A hand lever with a cam pulls each folding arm of a drone tight. The cam is bare aluminium and must not turn directly on the aluminium arm. You design the seat between them.

The arm has a groove 20.2 mm wide and 1.2 mm deep, across a lug 20 mm wide. Measure from the groove's inner wall and floor. A 6 mm stud comes up through the lug, 12 mm from the wall, and swings out towards the open side when the latch is released. The shut cam has a 10 mm radius, its axis 12.5 mm from the wall and 13.6 mm above the floor. It bears on two cheeks, which reach from 4 to 10 mm either side of the stud's axis.

The stud pulls the cam down with 2.5 kN. The cam must stay put while shut. Nobody will grease it, and dust and spray get in. 80,000 a year.

An ungreased cam under 2.5 kN calls for a bearing metal. Sintered bronze suits it, and pressing forms slot and hollow without machining.

The plate is 19.6 × 20 mm, so it drops into the groove, whose walls take any sideways push. It is glued to the groove's floor with epoxy, or it would fall out when the latch opens and the cam lifts off. It is 4.8 mm thick, with a hollow of the cam's own 10 mm radius sunk 1.2 mm into it. The contact is then 9.5 mm wide instead of a line. With 11.6 mm of cheek length in contact, the pressure is 2,500 / (9.5 × 11.6) = 23 MPa. The edges of the hollow also keep the shut cam from creeping sideways. Under it 3.6 mm of bronze remain.

A 7.8 mm slot, open on one side, lets the 6 mm stud swing out with the lever. It ends 0.5 mm beyond the stud, and an 8.4 mm bridge joins the two legs, so the plate stays one piece.

CAD program (build123d, mm):

```python
"""Cam plate. z = 0 is the groove's floor, y = -27 its inner wall and x = 0 the stud's axis; the open side is toward -y."""

import math
from build123d import *

ROOT_BLOCK = 60
LATCH_AT = (17, -39)
CAM_R = 10
CAM_THROW = 3
CAM_PAST = 10
SADDLE_T = 4.8
SADDLE_HOLLOW = 1.2
SADDLE_W = 20


def polar(r, angle):
    return r * math.cos(math.radians(angle)), r * math.sin(math.radians(angle))


def whole(half):
    """An outline from its half at +x."""
    return half + [(-x, *rest) for x, *rest in reversed(half)]


def outline(points, radius=0):
    """A face through the points; a third number is that corner's own radius."""
    turn = sum(a[0] * b[1] - a[1] * b[0] for a, b in zip(points, points[1:] + points[:1]))
    with BuildSketch() as sketch:
        Polygon(*[p[:2] for p in (points if turn > 0 else points[::-1])], align=None)
        for x, y, *own in points:
            if r := (own[0] if own else radius):
                fillet(sketch.vertices().sort_by_distance((x, y, 0))[0], r)
    return sketch.sketch.face()


CAM_AT = (ROOT_BLOCK + SADDLE_T - SADDLE_HOLLOW + CAM_R, LATCH_AT[1] - polar(CAM_THROW, CAM_PAST)[1])
LUG_HALF = 10
LUG_FACED = -27
SADDLE_Y = (LUG_FACED - SADDLE_W - 0.1, LUG_FACED - 0.1)
CAM_PLATE_PLAN = whole([(3.9, LATCH_AT[1] + 3.5, 2), (3.9, SADDLE_Y[0], 1), (LUG_HALF - 0.2, SADDLE_Y[0], 1), (LUG_HALF - 0.2, SADDLE_Y[1], 1)])

with BuildPart() as seat:
    extrude(outline(CAM_PLATE_PLAN), SADDLE_T)
    with BuildSketch(Plane.YZ):
        with Locations((CAM_AT[1], CAM_AT[0] - ROOT_BLOCK)):
            Circle(CAM_R)
    extrude(amount=LUG_HALF, both=True, mode=Mode.SUBTRACT)

result = seat.part
```
